Upper half of a hand-held remote. Datum: middle of the outline, z = 0 at the back face; mm.

- Back half: 40 x 152, joint at z 9, with a lip 1.1 high standing 1.1 inside the edge. Its screw seats are at z 5, at (0, 61.4), (0, -8.6) and (0, -70.5), for 2.2 mm thread-forming screws from behind.
- Keypad: its sheet lies against this part at z 14.2. Seven 10.6 mm keys at (±9.5, 61.4), (±9.5, 12.7), (±9.5, -8.6), (0, 2.1); one 31.6 mm ring key at (0, 37.3). Key tops: z 17.
- Circuit board under the keypad, z 11 to 12.6, with a pilot lamp at (-12.5, 70.8) that must be seen from the front.
- Two AAA cells, 10.3 across, axes at z 7, centred on y -41.8.
- A 3 mm infrared diode looks out of the upper end at z 9.
- It will be dropped on floors.
- 100,000 a year.

The keys set the height of this half: their tops must stand proud enough to feel. I put the face at z 16, so they rise 1 mm, and make it 1.8 mm thick. ABS takes drops well and moulds with a good surface.

Key holes are 0.6 mm larger than the keys, which lets them move without catching. The diode's hole is centred on the joint, so each half has only a half-round notch and the mould needs no side slide.

Three 4.2 mm bosses reach down to the back's screw seats. Two of them pass through the keypad and the board and locate both, so these need no screws of their own. Two ribs end 0.2 mm above the cells and stop them from lifting off their contacts in a fall.

A step inside the edge takes the back's lip and keeps the sides in line. There is also a 1.6 mm hole in the face near the upper end, over the pilot lamp.

The model, in CadQuery:

```python
"""Remote front."""

import math
import cadquery as cq

DRAFT, FINE_DRAFT = 1.0, 0.6
REMOTE_W, REMOTE_L, REMOTE_T, REMOTE_SEAM_Z, REMOTE_WALL = 40, 152, 16, 9, 1.8
KEY_D = 10.6
KEY_X = 9.5
RING_KEY_Y = 37.3
RING_KEY_D = 31.6
KEYS = [(s * KEY_X, y) for y in (61.4, 12.7, -8.6) for s in (-1, 1)] + [(0, 2.1)]
PILOT_LAMP_AT = (-12.5, 70.8)
REMOTE_SCREWS = [(0, 61.4), (0, -8.6)]
DOOR_SCREW = (0, -70.5)
SMALL_PILOT_D = 1.75
BAY_Y = (-65.6, -18)
BAY_W = 21.8
CELL_Z = 7
CELL_D = 10.3
SMALL_BOSS_D = 4.2
SMALL_BOSS_Z = 5


def lean(height, draft=DRAFT):
    """What a wall of that height gains by its draft."""
    return abs(height) * math.tan(math.radians(draft))


def block(length, width, root, tip, at=(0, 0)):
    """A drafted rib, pad or pocket that measures length x width at its tip."""
    grow = lean(tip - root) * 0.7
    return (
        cq.Workplane("XY", origin=(*at, tip))
        .rect(length, width)
        .workplane(offset=root - tip)
        .rect(length + 2 * grow, width + 2 * grow)
        .loft(ruled=True)
    )


def remote_outline(inset, z):
    return (
        cq.Sketch()
        .rect(REMOTE_W - 2 * inset, REMOTE_L - 2 * inset)
        .vertices()
        .fillet(max(1.6 - inset / 2, 0.6))
        .reset()
        .moved(cq.Location((0, 0, z)))
    )


def remote_loft(*outlines):
    return cq.Workplane("XY").placeSketch(*outlines).loft(ruled=True)


REMOTE_CEILING = REMOTE_T - REMOTE_WALL
BAY_MIDDLE = sum(BAY_Y) / 2

part = (
    remote_loft(remote_outline(0, REMOTE_SEAM_Z), remote_outline(0.15, REMOTE_T))
    .faces(">Z")
    .edges()
    .fillet(1.2)
    .cut(remote_loft(remote_outline(REMOTE_WALL + 0.2, REMOTE_SEAM_Z), remote_outline(REMOTE_WALL + 0.3, REMOTE_CEILING)))
    .cut(remote_loft(remote_outline(0.95, REMOTE_SEAM_Z), remote_outline(1, REMOTE_SEAM_Z + 1.3)))
)

screws = cq.Workplane("XY", origin=(0, 0, SMALL_BOSS_Z)).pushPoints([*REMOTE_SCREWS, DOOR_SCREW])
boss_height = REMOTE_CEILING - SMALL_BOSS_Z
bosses = screws.circle(SMALL_BOSS_D / 2).extrude(boss_height, taper=-DRAFT)
part = part.union(bosses)

screws = cq.Workplane("XY", origin=(0, 0, SMALL_BOSS_Z)).pushPoints([*REMOTE_SCREWS, DOOR_SCREW])
pilots = screws.circle(SMALL_PILOT_D / 2).extrude(boss_height, taper=FINE_DRAFT)
part = part.cut(pilots)

for side in (1, -1):  # ribs above the cells
    part = part.union(block(BAY_W - 1, 1.1, REMOTE_CEILING, CELL_Z + CELL_D / 2 + 0.2, (0, BAY_MIDDLE + side * 12)))

openings = (
    cq.Workplane("XY", origin=(0, 0, REMOTE_CEILING))
    .pushPoints(KEYS)
    .circle(KEY_D / 2 + 0.3)
    .pushPoints([(0, RING_KEY_Y)])
    .circle(RING_KEY_D / 2 + 0.3)
    .pushPoints([PILOT_LAMP_AT])
    .circle(0.8)
    .extrude(REMOTE_WALL)
)
emitter_hole = cq.Workplane("XZ", origin=(0, REMOTE_L / 2, REMOTE_SEAM_Z)).circle(1.7).extrude(3, both=True)

result = part.cut(openings).cut(emitter_hole)
```
